Every year 1,500 shafts are needed to link the motor of a robot joint to its reducer's cam, at up to 3,030 rpm and 0.17 N m, with 19 N of thrust either way. From the front end: the cam, 8 mm bore with a flat 3.56 mm off the axis, sits at 0 to 4.6 mm without play; two bearings of 10 × 15 × 4 mm lie at 5.2 to 9.2 and 22.2 to 26.2; the rotor, 16 mm bore and 8 mm long, is bonded on from the front at 11 to 19; inside the rear end sit a bearing 8 mm across at 20.5 to 23 and, from 23.1 to the shaft's end at 26.4, an 8 mm plug. A separate 4.98 mm shaft turns slowly through the whole length and must not be touched.

The cam must run true to the bearings, so both journals and the cam seat are ground in one holding, on 420 stainless turned from both ends.

The cam seat is 8.02 mm, a press fit without play, and a flat 3.5 mm off the axis clocks the cam. The through bore is 5.5 mm at the front, 0.26 mm clear of the inner shaft. That leaves 0.75 mm of wall under the flat. Even a tube that thin all round would see only 173 / (2π × 3.1² × 0.75) = 4 N/mm² in shear.

Shoulders of 11.4 mm stop both bearings. The rotor slides over the front onto a 15.96 mm seat and stops at a collar 18 mm across and 0.8 mm thick. From the rotor's front end on, the bore is 7 mm, and at the rear it widens to a 7.99 mm seat, which grips both the small bearing and the plug.

CAD program (FreeCAD, mm):

```python
"""Motor shaft, with its front end at z = 0 and z pointing to the rear.

A name that ends in _S is a station: millimetres behind the front face of the whole joint, where the shaft starts at 21.5.
"""

import FreeCAD as App
import Part
from FreeCAD import Vector

BREAK = 0.2
LEAD = 0.3
BOND_GAP = 0.04
PRESS = 0.02
LIGHT_PRESS = 0.01
CAM_BORE = 8
CAM_FLAT = 3.5
CAM_S = 21.5
CAM_W = 4.6
STATOR_S = 32.5
STACK = 8
ROTOR_BORE = 16
MOTOR_BEARING, FRONT_BEARING_S, REAR_BEARING_S = (10, 15, 4), 26.7, 43.7
JOURNAL_D = MOTOR_BEARING[0] + 0.005  # the middle of a k5 seat
SHOULDER_D = 11.4
SHAFT_END_S, SHAFT_BORE, SHAFT_HOLLOW_D, ROTOR_COLLAR_D, ROTOR_COLLAR_L = 47.9, 5.5, 7, 18, 0.8
SMALL_BEARING, SMALL_BEARING_S = (5, 8, 2.5), 42
SMALL_SEAT_D = SMALL_BEARING[1] - LIGHT_PRESS  # takes the small bearing, and behind it the 8 mm plug
SHAFT_S = CAM_S
FRONT_BEARING_END_S = FRONT_BEARING_S + MOTOR_BEARING[2]
STATOR_END_S = STATOR_S + STACK


def outline(corners, origin=0):
    """Points (r, 0, z) of a turned section from its corners (diameter, station, chamfer), measured from origin."""
    plain = [Vector(c[0] / 2, 0, c[1] - origin) for c in corners]
    points = []
    for k, (corner, p) in enumerate(zip(corners, plain)):
        ends = (plain[k - 1], plain[(k + 1) % len(plain)])
        points += [p + (q - p).normalize() * corner[2] for q in ends] if len(corner) > 2 else [p]
    return points


def section(points):
    """The half section that is revolved about z."""
    return Part.Face(Part.makePolygon(points + [points[0]]))


MOTOR_SHAFT_SECTION = outline([
    (SHAFT_BORE, SHAFT_S), (CAM_BORE + PRESS, SHAFT_S, LEAD), (CAM_BORE + PRESS, CAM_S + CAM_W), (JOURNAL_D, CAM_S + CAM_W, LEAD),
    (JOURNAL_D, FRONT_BEARING_END_S), (SHOULDER_D, FRONT_BEARING_END_S), (SHOULDER_D, STATOR_S), (ROTOR_BORE - BOND_GAP, STATOR_S, LEAD),
    (ROTOR_BORE - BOND_GAP, STATOR_END_S), (ROTOR_COLLAR_D, STATOR_END_S), (ROTOR_COLLAR_D, STATOR_END_S + ROTOR_COLLAR_L, BREAK),
    (SHOULDER_D, STATOR_END_S + ROTOR_COLLAR_L), (SHOULDER_D, REAR_BEARING_S), (JOURNAL_D, REAR_BEARING_S), (JOURNAL_D, SHAFT_END_S, LEAD),
    (SMALL_SEAT_D, SHAFT_END_S, BREAK), (SMALL_SEAT_D, SMALL_BEARING_S), (SHAFT_HOLLOW_D, SMALL_BEARING_S),
    (SHAFT_HOLLOW_D, STATOR_S), (SHAFT_BORE, STATOR_S)], SHAFT_S)

shaft = section(MOTOR_SHAFT_SECTION).revolve(Vector(0, 0, 0), Vector(0, 0, 1), 360)
# clocks the cam, which is pressed on
flat = Part.makeBox(CAM_BORE, CAM_BORE, CAM_W, Vector(CAM_FLAT, -CAM_BORE / 2, 0))
shaft = shaft.cut(flat)

result = shaft
Part.show(result)
```
